- Clamps a plastic bracket to the outside of a raceway wall, by hand, from a T-slot in that wall.
- T-slot: lips 2.5 mm thick and 6.5 mm apart; behind them it is 18 mm high and 6 mm deep. The screw must enter anywhere along it.
- Bracket: 3.3 mm thick at the screw, with a slot 6.6 mm wide that drops over the shank.
- Nut: M6 x 1, 6 mm high; the knob round it has an 8.5 mm bore beyond the thread.
- The screw must not turn while the nut is tightened.
- The nut must back off by several turns but never come off.
- Clamping force 830 N.
- Indoor air, 0 to 50 °C.
- Two per kit, 20,000 a year.

A head 15 mm long and 6 mm wide passes between the lips and is turned a quarter to lie across them. The 6 mm square neck is 8.5 mm over its corners, so once drawn back between the lips it can't turn. It is 2 mm long, less than the lips' thickness, so it never reaches the bracket. Head and neck together take 5 mm of the 6 mm slot while the screw is turned.

At 830 N the M6 thread carries 830 / 20.1 = 41 MPa, which low-carbon C10C steel bears easily. That steel also suits cold heading. The neck is trimmed square, the thread rolled and the screw zinc plated.

The shank is 16 mm long, which lets the nut back off 4.2 turns. A 4.6 mm pilot at the tip passes through the nut and is then peened to 7.5 mm. That keeps the nut on and still fits the knob's bore.

CAD program (CadQuery, mm):

```python
"""T-screw."""

import cadquery as cq

THREAD = 6
SCREW_L = 16
HEAD_L, HEAD_W, HEAD_H, NECK_L = 15, 6, 3, 2
PILOT_D, PILOT_L, PEEN_D = 4.6, 3, 7.5
PEEN_H = PILOT_L * (PILOT_D / PEEN_D) ** 2
peened = True

# The head enters the T-slot lengthwise and is turned across it; the square neck then lies between the lips
head = (
    cq.Workplane("XY")
    .circle(HEAD_L / 2)
    .extrude(HEAD_H)
    .intersect(cq.Workplane("XY").box(HEAD_W, 2 * HEAD_L, 4 * HEAD_H))
)
neck = cq.Workplane("XY").rect(HEAD_W, HEAD_W).extrude(-NECK_L)
shank = cq.Workplane("XY").circle(THREAD / 2).extrude(-SCREW_L)

# A pilot at the tip is peened over once the nut is on, and keeps it captive
diameter, length = (PEEN_D, PEEN_H) if peened else (PILOT_D, PILOT_L)
tip = cq.Workplane("XY", origin=(0, 0, -SCREW_L)).circle(diameter / 2).extrude(-length)

result = head.union(neck).union(shank).union(tip)
```
